This upright carries one end of every shelf in a bookcase cabinet, with 700 N of contents, to glides at depths 12 and 275 mm. Heights run from its foot, depths from its front edge.

- Inner face: six panels centred at 102.5, 628.5, 1208.5, 1533.5, 1858.5 and 2183.5, each with dowels at depths 69 and 261, and cam bolts at 37 and 229, 3.5 below centre (top two: above). Hinge-plate screws at depth 53, heights 200.5 ±16 and 530.5 ±16. Loose-shelf pins at depths 53 and 245, height 354.5, adjustable ±32.
- Outer face: spacer dowels at depths 69 and 133 (heights 61, 2225), and 165 and 229 (height 1143).
- Front edge: dowels at 57.5, 243, 843, 1443, 2043, 2228.5.
- Rear: 3 mm back with 2 mm screw heads, ending at depth 292, screwed at 130, 358, 586, 670, 918, 1166, 1250, 1492, 1576, 1866, 2156.

Top at 2286. 800 a year.

Nearly everything in the cabinet meets this board, so its main task is to hold many holes without weakening itself. I use edge-glued pine, 18 mm thick, with the grain upright, sawn to 2286 x 287 mm. That depth leaves exactly 5 mm for the back and its screw heads.

Holes in the faces stay blind. Dowels and cam bolts go in 12 mm, which leaves 6 mm of wood, and hinge screws have 15 mm pilots, which leave 3. Holes from the two faces would meet if they lined up, since 12 + 12 is more than 18, but the spacers' holes lie more than 30 mm above or below the panels' holes.

The 8 mm dowel holes in the front edge have 5 mm of wood on each side and go 20 mm deep. Three rows of pin holes, 32 mm apart, give the loose shelf its three heights. The section is the same all along, so the board needs only saws and a drilling jig.

The model, in CadQuery:

```python
"""Right inner side."""

from math import ceil
import cadquery as cq

HEIGHT = 2290
DEPTH = 310
THICK, BOARD, THIN = 25, 18, 16  # fixed panels; sides, surround and cupboard shelf; doors and strip
RAIL_H = 115
ROW_H, NICHE_H, BAY_H = 300, 555, 237  # clear heights: upper rows, niche, under the cupboard shelf
BACK_T = 3
BACK_JOINT = 4
GLIDE_H = 4
GLIDE_WEB = 3
GLIDE_IN = 12
NOTCH_H = 5
HINGE_Z = 165
DOWEL_D = 8
DOWEL_FACE = 12
DOWEL_EDGE = 20
CAM_AXIS = 9
SYSTEM_D, SYSTEM_DEPTH, PITCH, FIRST = 5, 12, 32, 37  # System 32 holes
PILOT_D = 2.4
SMALL_SCREW = 20
SMALL_PILOT_D = 2
PLATE_SCREW = 16
TIP_ROOM = 1  # a pilot runs on past its screw
BOLT_Y = (FIRST, FIRST + 6 * PITCH)
DOWEL_Y = (FIRST + PITCH, FIRST + 7 * PITCH)
PIN_Y = (THIN + FIRST, THIN + FIRST + 6 * PITCH)
SPACER_DOWEL_Y = (FIRST + 4 * PITCH, FIRST + 6 * PITCH)  # close together, so that the sides can swell
END_DOWEL_Y = (FIRST + PITCH, FIRST + 3 * PITCH)  # the same in an end spacer, near its cam
STILE_DOWEL_Z = (-900, -300, 300, 900)
BACK_SCREW_END = 40
BACK_SCREW_PITCH = 300
BACK_HEAD_H = 2
FLANGE_T = 2
SIDE_H = HEIGHT - GLIDE_H
STILE_H = SIDE_H - 2 * RAIL_H
OUTER_D = DEPTH - BOARD
PANEL_D = OUTER_D - BACK_T - BACK_HEAD_H
Z_MIDDLE = GLIDE_H + SIDE_H / 2
Z_FLOOR, Z_CEILING = GLIDE_H + RAIL_H, HEIGHT - RAIL_H
Z_SHELF = [Z_CEILING + THICK / 2 - row * (ROW_H + THICK) for row in (1, 2, 3)]
Z_CUPBOARD = Z_SHELF[2] - NICHE_H - 1.5 * THICK
Z_DOOR = (Z_FLOOR + Z_CUPBOARD) / 2
Z_SPACER = (STILE_H + RAIL_H - THICK) / 2 + CAM_AXIS  # from a column's middle: an end spacer's bolt meets the middle of its rail


def spread(low, high):
    """Heights of the screws along the end of a back sheet."""
    length = high - low - 2 * BACK_SCREW_END
    steps = ceil(length / BACK_SCREW_PITCH)
    return [round(low + BACK_SCREW_END + k * length / steps) for k in range(steps + 1)]


# Middle height of each fixed panel, and 1 if it lies upright or -1 if turned over
PANELS = [
    (Z_CEILING + THICK / 2, 1),
    (Z_SHELF[0], 1),
    (Z_SHELF[1], -1),
    (Z_SHELF[2], -1),
    (Z_CUPBOARD + THICK / 2, -1),
    (Z_FLOOR - THICK / 2, -1),
]
BACK_ENDS = [Z_FLOOR - THICK, *[z + s * BACK_JOINT / 2 for z in (Z_CUPBOARD + THICK / 2, Z_SHELF[2], Z_SHELF[1]) for s in (-1, 1)], Z_CEILING + THICK]
SHEETS = list(zip(BACK_ENDS[::2], BACK_ENDS[1::2]))

# Places on the side's faces, with heights from its middle
SIDE_BOLTS = [(y, z + up * (THICK / 2 - CAM_AXIS) - Z_MIDDLE) for z, up in PANELS for y in BOLT_Y]
SIDE_DOWELS = [(y, z - Z_MIDDLE) for z, up in PANELS for y in DOWEL_Y]
COLUMN_DOWELS = [(y, 0) for y in SPACER_DOWEL_Y] + [(y, s * Z_SPACER) for s in (-1, 1) for y in END_DOWEL_Y]
FRONT_DOWELS = [(0, z) for z in STILE_DOWEL_Z] + [(0, s * (SIDE_H - RAIL_H) / 2) for s in (-1, 1)]
PINS = [(y, Z_FLOOR + BAY_H + NOTCH_H - SYSTEM_D / 2 + k * PITCH - Z_MIDDLE) for k in (-1, 0, 1) for y in PIN_Y]
PLATE_SCREWS = [(THIN + FIRST, Z_DOOR + h * HINGE_Z + s * PITCH / 2 - Z_MIDDLE) for h in (-1, 1) for s in (-1, 1)]
SIDE_GLIDES = [(0, GLIDE_IN), (0, PANEL_D - GLIDE_IN)]
SIDE_SCREWS = [(0, z - Z_MIDDLE) for ends in SHEETS for z in spread(*ends)]


def bores(plane, origin, places, d, depth):
    """Cylinders for blind holes at places; a negative depth runs against the plane's normal."""
    return cq.Workplane(plane, origin=origin).pushPoints(places).circle(d / 2).extrude(depth)


inner_face = (-BOARD / 2, 0, 0)
outer_face = (BOARD / 2, 0, 0)

side = (
    cq.Workplane("XY")
    .box(BOARD, PANEL_D, SIDE_H, centered=(True, False, True))
    .cut(bores("YZ", inner_face, SIDE_BOLTS, SYSTEM_D, SYSTEM_DEPTH))
    .cut(bores("YZ", inner_face, SIDE_DOWELS, DOWEL_D, DOWEL_FACE))
    .cut(bores("YZ", outer_face, COLUMN_DOWELS, DOWEL_D, -DOWEL_FACE))
    .cut(bores("XZ", (0, 0, 0), FRONT_DOWELS, DOWEL_D, -DOWEL_EDGE))
    .cut(bores("YZ", inner_face, PINS, SYSTEM_D, SYSTEM_DEPTH))
    .cut(bores("YZ", (-BOARD / 2 - FLANGE_T, 0, 0), PLATE_SCREWS, PILOT_D, PLATE_SCREW + TIP_ROOM))
    .cut(bores("XZ", (0, PANEL_D + BACK_T, 0), SIDE_SCREWS, SMALL_PILOT_D, SMALL_SCREW + TIP_ROOM))
    .cut(bores("XY", (0, 0, -SIDE_H / 2 - GLIDE_WEB), SIDE_GLIDES, SMALL_PILOT_D, SMALL_SCREW + TIP_ROOM))
)

result = side
```
